A sheet-metal hood covers a motor and moving cables on top of a steel beam. It has to come off for service, and this part is what it stands on.

- The hood's wall is 2 mm sheet, 270 x 330 mm outside, with its four corners cut off by 22 mm.
- The beam's top is 290 mm wide. It has an opening of 256 x 326 mm, whose centre lies 5 mm to one side of the hood's along the beam.
- Four M6 threads in the beam, on 200 x 356 mm about the hood's centre.
- Cables move just inside the wall.
- Spatter falls on it. 60 a year.

The hood has eight walls, and folding a flange out of each would need eight notched corners. A separate flat ring, welded under the wall, does the same with one cut.

I laser cut it from 4 mm S235: thick enough to stay flat when 2 mm sheet is welded to it, and to be pulled down by only four screws. It is 290 mm wide, flush with the beam, and 380 mm long, so the screws have 13 mm between their centres and the wall.

The mouth follows the hood's outline 5 mm further in, and 7 mm at the cut corners. The wall therefore stands wholly on metal, with at least 3 mm left inside it for the weld. The mouth's rounded corners don't protect the cables: what could chafe them is the edge of the cut, which is drawn square. Brush it to a radius of 0.3 mm, above and below, before the wall is welded on.

The part in build123d (millimetres):

```python
"""Centre hood ring."""

import math
from build123d import *

CLEAR = {3: 3.4, 4: 4.5, 5: 5.5, 6: 6.6, 8: 9, 10: 11, 12: 13.5, 16: 18}
CENTRE = [(0, 0)]
CENTRE_HOOD = (270, 330, 250)
CENTRE_HOOD_CORNER = 22
CENTRE_RING, CENTRE_RING_SCREWS = (290, 380, 4), (200, 356)


def corners(w, h, x=0, y=0):
    return sorted({(x + i * w / 2, y + j * h / 2) for i in (-1, 1) for j in (-1, 1)})


def oblong(w, h, r=0, at=CENTRE):
    with BuildSketch() as sketch:
        with Locations(*at):
            RectangleRounded(w, h, r) if r else Rectangle(w, h)
    return sketch.sketch


def rounds(d, at=CENTRE):
    with BuildSketch() as sketch:
        with Locations(*at):
            Circle(d / 2)
    return sketch.sketch


def outline(*points):
    """A polygon; a third number at a point rounds that corner."""
    if sum(a[0] * b[1] - a[1] * b[0] for a, b in zip(points, points[1:] + points[:1])) < 0:
        points = points[::-1]
    with BuildSketch() as sketch:
        Polygon(*[p[:2] for p in points], align=None)
        for p in points:
            if len(p) > 2:
                fillet(sketch.vertices().sort_by_distance(p[:2])[0], p[2])
    return sketch.sketch


def plate(t, shape, *holes):
    """A flat piece on z = 0."""
    with BuildPart() as piece:
        with BuildSketch():
            add(shape)
            for hole in holes:
                add(hole, mode=Mode.SUBTRACT)
        extrude(amount=t)
    return piece.part


def centre_hood_plan():
    a, b, c = CENTRE_HOOD[0] / 2, CENTRE_HOOD[1] / 2, CENTRE_HOOD_CORNER
    return [(a - c, -b), (a, c - b), (a, b - c), (a - c, b)]


mouth = [(side * (x - 5), side * (y - math.copysign(5, y)), 5) for side in (1, -1) for x, y in centre_hood_plan()]

result = plate(CENTRE_RING[2], oblong(*CENTRE_RING[:2], 10), outline(*mouth), rounds(CLEAR[6], corners(*CENTRE_RING_SCREWS)))
```
